- While a circuit breaker is closed, this lever holds its toggle. When a half-shaft turns away, it must fly up and let the contacts open.
- Datum: its pivot, in the latched position; first figure rearward, second upward.
- Pivot shaft: Ø14 seat, fixed in the lever.
- Toggle pin Ø8 at (-44, 8). The toggle pushes it upward with 0.9 kN (26 N·m on the main shaft, over a 28.5 mm lever), and by estimate 1.35 kN at 80 kA.
- Half-shaft Ø12 at (-80, 14). The lever's tip bears on it from below, with a bite of 0.65 mm. The gap milled in the half-shaft is 10 mm wide.
- Stop rod Ø5 at (-17.7, -11.6). On reset a spring draws the lever down onto it, and the tip must then lie 2 mm below the half-shaft.
- Tripping force must stay low and even over 3,000 operations.
- 2,000 a year.

Everything here serves a contact 0.65 mm deep. If the tip wears or dents, the breaker trips by itself or needs more force to trip. So the lever is 16MnCr5, case hardened, and its tip is ground afterwards. The core stays tough for the blow at each opening.

The toggle acts 44 mm from the pivot and the tip 81 mm from it. The half-shaft therefore carries only 1.35 x 44/81 = 0.73 kN at 80 kA, which keeps friction at the bite down.

The blank is laser cut from 8 mm plate and runs with 1 mm a side in the half-shaft's gap. It is deepest round pivot and toggle pin and slims toward the tip, which saves weight where the lever moves fastest. At the pin's hole it is about 20 mm deep: 0.73 kN x 36.6 mm = 27 N·m, or some 55 MPa. The neck behind the tip is stressed most, as it is only about 8 mm deep: 0.73 kN x 10.6 mm = 7.7 N·m, or some 90 MPa, which is still little for this steel.

The underside is a straight flank. It meets the stop rod after 0.4 mm of movement there, which is 2 mm at the tip, so the half-shaft can swing back over it.

The model, in CadQuery:

```python
"""Trip latch."""

import math
import cadquery as cq

ORIGIN = (0, 0)
LEVER_T = 8
PIN_D = 8
LATCH_PIVOT = (152, 268)
TRIP_SHAFT = (72, 282)
LATCH_EYE = (-44, 8)
LATCH_BELLY = ((-44, -3), (12, -15))
LATCH_REACH = 81
HALF_SHAFT_D = 12
PIVOT_SEAT = 14


def polar(about, radius, angle):
    return about[0] + radius * math.cos(math.radians(angle)), about[1] + radius * math.sin(math.radians(angle))


def bearing(start, end):
    return math.degrees(math.atan2(end[1] - start[1], end[0] - start[0]))


def crossing(a, ra, b, rb, side):
    """The point ra from a and rb from b, left (1) or right (-1) of the line from a to b."""
    d = math.dist(a, b)
    return polar(a, ra, bearing(a, b) + side * math.degrees(math.acos((ra * ra + d * d - rb * rb) / (2 * ra * d))))


def latch_tip(pivot, reach, shaft):
    """Where a latch touches its half-shaft, seen from its pivot."""
    return crossing(ORIGIN, reach, (shaft[0] - pivot[0], shaft[1] - pivot[1]), HALF_SHAFT_D / 2, 1)


TRIP_TIP = latch_tip(LATCH_PIVOT, LATCH_REACH, TRIP_SHAFT)


def make_trip_latch():
    """Drawn latched: the top of its tip bears on the trip half-shaft."""
    # Rounded corners (y, z, radius)
    corners = [
        (-80, 1, 2),
        (*LATCH_BELLY[0], 20),
        (*LATCH_BELLY[1], 11),
        (12, 12, 11),
        (-46, 18, 12),
        (-70, TRIP_TIP[1], 6),
    ]
    latch = (
        cq.Workplane("YZ", origin=(-LEVER_T / 2, 0, 0))
        .polyline([TRIP_TIP] + [(y, z) for y, z, _ in corners])
        .close()
        .moveTo(*ORIGIN)
        .circle(PIVOT_SEAT / 2)
        .moveTo(*LATCH_EYE)
        .circle(PIN_D / 2)
        .extrude(LEVER_T)
    )
    for y, z, radius in corners:
        latch = latch.edges(cq.selectors.NearestToPointSelector((0, y, z))).fillet(radius)
    return latch


result = make_trip_latch()
```
